The casters of a low robot are taller than its floor gap, so each has to hang from a raised seat above a hole in the base plate. Design that seat.

Origin on the caster's swivel axis, at the base plate's top. The caster's own plate, 72 x 50 mm, bolts up against a face at height 67 with four M6 at (±28, ±17), put in from below. Under it the fork and wheel turn all the way round within a 117 mm circle; the wheel trails 20 mm behind the axis. The base plate has a 122 mm hole there and M5 threads at (±76, ±15). An equipment tray passes over at height 99.

Design for 600 N on the wheel, in any swivel position. Dry indoor floors. A robot has four casters, which makes 1,200 seats a year.

A hat of bent sheet does this in one piece: two feet, two legs and a top. It is S235, 4 mm thick and 52 wide, laser cut, bent and zinc plated.

The legs stand 122 mm apart inside, in line with the base plate's hole, so the turning wheel clears them by 2.5 mm. The feet reach out to 168 mm overall and take the four M5 screws from above.

The worst case is the wheel trailing toward one leg. With 600 N acting 20 mm off centre, that leg takes 600 x 83 / 126 = 395 N. At the nearer bolts, 35 mm in, two 8.7 mm holes leave a section modulus of 92 mm³, so the stress is 395 x 35 / 92 = 150 MPa, against a yield of 235.

The caster's screws come from below and nobody can hold a nut on top once the tray is on, so the top has clinch nuts. They end at height 75, well under the tray.

CAD program (OpenSCAD, mm):

```openscad
// Caster seat.

$fn = 96;

SILL = 33;  // top of the base plate
CASTER_H = 100;
SEAT_T = 4;
SEAT_W = 52;
SEAT_SPAN = 130;
SEAT_L = 168;
SEAT_HOLE_X = 76;
CLEAR_5 = 5.5;  // M5 clearance hole
CLINCH_6 = 8.7;  // M6 clinch nut hole
SIDES = [1, -1];  // left, right
eps = 0.01;

function corners(a, b) = [for (sy = [-1, 1], sx = SIDES) [sx * a, sy * b]];

CASTER_HOLES = corners(28, 17);
SEAT_HOLES = corners(SEAT_HOLE_X, 15);

top = CASTER_H - SILL;  // underside of the seat's top

function reversed(points) = [for (i = [len(points) - 1 : -1 : 0]) points[i]];

function arc(x, z, r, from, to, steps = $fn / 4) =
    [for (i = [0 : steps])
        let (a = from + (to - from) * i / steps)
        [x + r * cos(a), z + r * sin(a)]];

// One skin of the folded sheet, from foot to foot: s = 1 is the upper, -1 the lower.
// The inside radius of the bends is the sheet's thickness.
function skin(s, t = SEAT_T) =
    let (
        r = 1.5 * t,  // bend radius at the middle of the sheet
        half = concat(
            [[SEAT_L / 2, (1 + s) * t / 2]],
            arc(SEAT_SPAN / 2 + t, 2 * t, r - s * t / 2, 270, 180),
            arc(SEAT_SPAN / 2 - 2 * t, top - t, r + s * t / 2, 0, 90)
        )
    )
    concat(half, [for (p = reversed(half)) [-p[0], p[1]]]);

module holes(d, z0, z1, at) {
    for (p = at)
        translate([p[0], p[1], z0 - eps])
            cylinder(d = d, h = z1 - z0 + 2 * eps);
}

module caster_seat() {
    difference() {
        rotate([90, 0, 0])
            linear_extrude(SEAT_W, center = true)
                polygon(concat(skin(1), reversed(skin(-1))));
        holes(CLEAR_5, 0, SEAT_T, SEAT_HOLES);
        holes(CLINCH_6, top, top + SEAT_T, CASTER_HOLES);
    }
}

caster_seat();
```
